- Frames the dummy eye of a white toy quadcopter and must stand out as a shiny metallic accent.
- Datum: centre of the craft's underside, z up, front toward -y; mm.
- Fills an elliptic opening in a dome of radius 29.7 centred at z 18, wall 0.7. The opening is 31.6 wide and 38.6 high, seen from 33 degrees above the horizon. The bezel goes in from inside the dome.
- Lens axis through y -26.2, z 28.3, looking 13 degrees up. Lens face 20.6 across; flange 23.6 across, resting 2.1 behind that point.
- Two dome bosses end at x ±11, y -5.5, z 38.5, for 1.4 mm screws from below.
- Two ribs back the lower rim from inside at x ±6, y -26.4, z 17.2.
- Head-on bumps at walking pace, 100 g craft.
- Volume: 100,000 a year.

A metallic shine that lasts means paint, and ABS takes it well, so the bezel is moulded in ABS and sprayed blue.

The body is a slanting cone between a round front, 26.4 across, and the elliptic opening, with 0.1 play all round. At the top the front rim stands about 3 mm proud of the dome. A dished face leads in to the lens opening, and a shoulder behind it takes the lens's flange.

Two ears, 1.3 thick, reach back under the dome to the bosses. They hold the top, while the ribs stop the lower rim from being pushed in, so two screws are enough. The ears are trimmed to stay under the skin.

The mould opens toward the front. The holes in the ears run across that pull and need a slide. A small tab under the lower rim takes the gate, where the dome's wall hides the mark.

The model, in FreeCAD:

```python
"""Bezel."""

import FreeCAD as App
import Part
from FreeCAD import Vector
from math import radians, tan

RIB_DRAFT = 0.6
BALL_R, BALL_Z = 29.7, 18
EYE_AT, EYE_TILT = (0, -26.2, 28.3), 13
OPENING_W, OPENING_H, OPENING_TILT, BEZEL_PLAY = 31.6, 38.6, 33, 0.1  # an ellipse, seen from so far above the horizon
CREST_R, BEZEL_FOOT_R, BEZEL_FOOT_AT = 13.2, 19.6, 22.2
BEZEL_ROOM_R, BEZEL_ROOM_AT = 20, 20
LENS_R = 10.3
LENS_SUNK = 1.1
LENS_SEAT = 2.1
LENS_FLANGE_R = 11.8
EAR_X, EAR_Y, EAR_Z, EAR_W, EAR_T = 11, -5.5, 38.5, 4.6, 1.3
TAB_W, TAB_L, TAB_T, TAB_AT, TAB_Z = 3, 3, 1.2, 20.1, 12.5
CLEAR = 1.6
EYE = App.Placement(Vector(*EYE_AT), App.Rotation(Vector(1, 0, 0), 90 - EYE_TILT))
OPENING = App.Placement(Vector(0, 0, BALL_Z), App.Rotation(Vector(1, 0, 0), 90 - OPENING_TILT))


def slope(angle):
    return tan(radians(angle))


def offset(plane, distance):
    """The plane moved along its normal."""
    return plane * App.Placement(Vector(0, 0, distance), App.Rotation())


def circle(plane, r):
    wire = Part.Wire(Part.makeCircle(r))
    wire.Placement = plane
    return wire


def peg(x, y, d, start, end, draft=RIB_DRAFT):
    """A drafted round, d across at height start and narrower toward height end."""
    height = abs(end - start)
    return Part.makeCone(d / 2, d / 2 - height * slope(draft), height, Vector(x, y, start), Vector(0, 0, end - start))


def opening(play=0):
    """The elliptic way through the dome's wall that the bezel fills."""
    ellipse = Part.Ellipse(Vector(0, OPENING_H / 2 - play, 0), Vector(-(OPENING_W / 2 - play), 0, 0), Vector(0, 0, 0))
    way = Part.Face(Part.Wire(ellipse.toShape())).extrude(Vector(0, 0, BALL_R / 2))
    way.Placement = offset(OPENING, BEZEL_ROOM_AT)
    return way


def hood(front, front_r, back, back_r):
    """A slanting cone between a circle on the lens's axis and one on the opening's."""
    return Part.makeLoft([circle(offset(EYE, -front), front_r), circle(offset(OPENING, back), back_r)], True, True)


def ear_outline(x, y, grow=0):
    """The upright rectangle of an ear at depth y, wider by grow on every side."""
    x1, x2 = x - EAR_W / 2 - grow, x + EAR_W / 2 + grow
    z1, z2 = EAR_Z - EAR_T - grow, EAR_Z + grow
    return Part.makePolygon([Vector(x1, y, z1), Vector(x2, y, z1), Vector(x2, y, z2), Vector(x1, y, z2), Vector(x1, y, z1)])


def make_bezel():
    """Goes into the dome's opening from inside. Two ears hold its top, and two ribs of the lower shell back its lower rim."""
    # keeps the ears under the skin
    sunk_back = Part.makeCylinder(BEZEL_FOOT_R, BEZEL_FOOT_AT)
    sunk_back.Placement = offset(OPENING, -0.5)
    sunk = hood(0.6, CREST_R - 0.3, BEZEL_FOOT_AT - 0.5, BEZEL_FOOT_R).fuse(sunk_back).removeSplitter()

    ears = []
    for x in (1, -1):
        y = EAR_Y - EAR_W / 2
        ear = Part.makeBox(EAR_W, EAR_W, EAR_T, Vector(x * EAR_X - EAR_W / 2, y, EAR_Z - EAR_T))
        root = Part.makeLoft([ear_outline(x * EAR_X, y), ear_outline(x * EAR_X, y - 16, 16 * slope(1))], True, True)
        ear = ear.fuse(root).removeSplitter().common(sunk)
        ears.append(ear.cut(peg(x * EAR_X, EAR_Y, CLEAR, EAR_Z - EAR_T - 1, EAR_Z + 1)))

    # takes the gate, behind the dome's wall and clear of it
    tab = Part.makeBox(TAB_W, TAB_L, TAB_T, Vector(-TAB_W / 2, -OPENING_H / 2 - 0.5 - TAB_L / 2, -TAB_T / 2))
    tab.Placement = offset(OPENING, TAB_AT)
    tab = tab.cut(Part.makeBox(40, 40, TAB_Z, Vector(-20, -40, 0)))

    foot = Part.makeCylinder(BEZEL_FOOT_R, BEZEL_FOOT_AT - BEZEL_ROOM_AT - 0.2)
    foot.Placement = offset(OPENING, BEZEL_ROOM_AT + 0.2)
    bezel = hood(0, CREST_R, BEZEL_FOOT_AT, BEZEL_FOOT_R).fuse(foot).removeSplitter()
    bezel = bezel.common(opening(BEZEL_PLAY))
    bezel = bezel.cut(hood(LENS_SEAT, LENS_FLANGE_R + 0.3, BEZEL_ROOM_AT, BEZEL_ROOM_R))
    bezel = bezel.fuse(ears + [tab]).removeSplitter()

    # dish and the opening for the lens
    profile = Part.makePolygon([
        Vector(0, 0, -LENS_SEAT - 0.1),
        Vector(LENS_R + 0.4, 0, -LENS_SEAT - 0.1),
        Vector(LENS_R + 0.1, 0, -LENS_SUNK),
        Vector(CREST_R - 0.3, 0, 0),
        Vector(0, 0, 0),
        Vector(0, 0, -LENS_SEAT - 0.1),
    ])
    dish = Part.Face(profile).revolve(Vector(0, 0, 0), Vector(0, 0, 1), 360)
    dish.Placement = EYE
    return bezel.cut(dish).removeSplitter()


result = make_bezel()
Part.show(result)
```
